A transport robot's touch screen stands on a folded steel mast, 150 mm wide and 70 mm deep, which must come off the frame for repair. From the robot's centre, x across and y forward, the mast covers x ±75, y 310 to 380, and the frame below has M8 threads at (±96, 300) and (±96, 370) in an 8 mm plate. People lean on the screen with up to 200 N, 522 mm above the joint; the leads enter the mast through its open back, and 200 joints are built a year.

A flange welded under the mast is the plainest joint that four screws can hold and release. I cut it from 6.35 mm S235 by laser and coat it together with the mast.

A push of 200 N makes 200 x 0.522 = 104 N m. When it tips the mast backwards, the flange turns about its rear edge at y 285, and the two front screws, 85 mm away, pull with about 600 N each. That is little for M8. Each screw stands 21 mm outside the mast's wall, so the flange bends with about 13 N m; over some 40 mm of width that is near 50 MPa. Thin sheet would let the screen wobble here.

The plate is 220 x 101 mm with 8 mm corners, and its 9 mm holes leave room to set the mast straight. It has no cable hole, since the leads come in above it.

The model, in CadQuery:

```python
"""Mast foot."""

import cadquery as cq

T_PANEL = 1.9
T_TOP = 3.04
T_FOOT = 6.35
T_ARM = 7.94
CLEAR = {3: 3.4, 4: 4.5, 5: 5.5, 6: 6.6, 8: 9, 10: 11}  # clearance holes, ISO 273 medium


def both(*spots):
    """Each spot and its mirror image across the centre line."""
    return [(side * x, *rest) for x, *rest in spots for side in (-1, 1)]


SHELL_TOP = 220
LEDGE_Z = SHELL_TOP - T_PANEL
TUBE = 25
FRAME_TOP = LEDGE_Z - T_TOP
FRAME_LOW = FRAME_TOP - TUBE
MAST_Z = FRAME_LOW + T_ARM + T_FOOT
FOOT_W, FOOT_Y, FOOT_SCREWS = 220, (285, 386), both((96, 300), (96, 370))


foot = (
    cq.Workplane("XY", origin=(0, 0, MAST_Z))
    .center(0, sum(FOOT_Y) / 2)
    .rect(FOOT_W, FOOT_Y[1] - FOOT_Y[0])
    .extrude(-T_FOOT)
    .edges("|Z")
    .fillet(8)
    .faces(">Z")
    .workplane(origin=(0, 0, MAST_Z))
    .pushPoints(FOOT_SCREWS)
    .hole(CLEAR[8])
)

result = foot
```
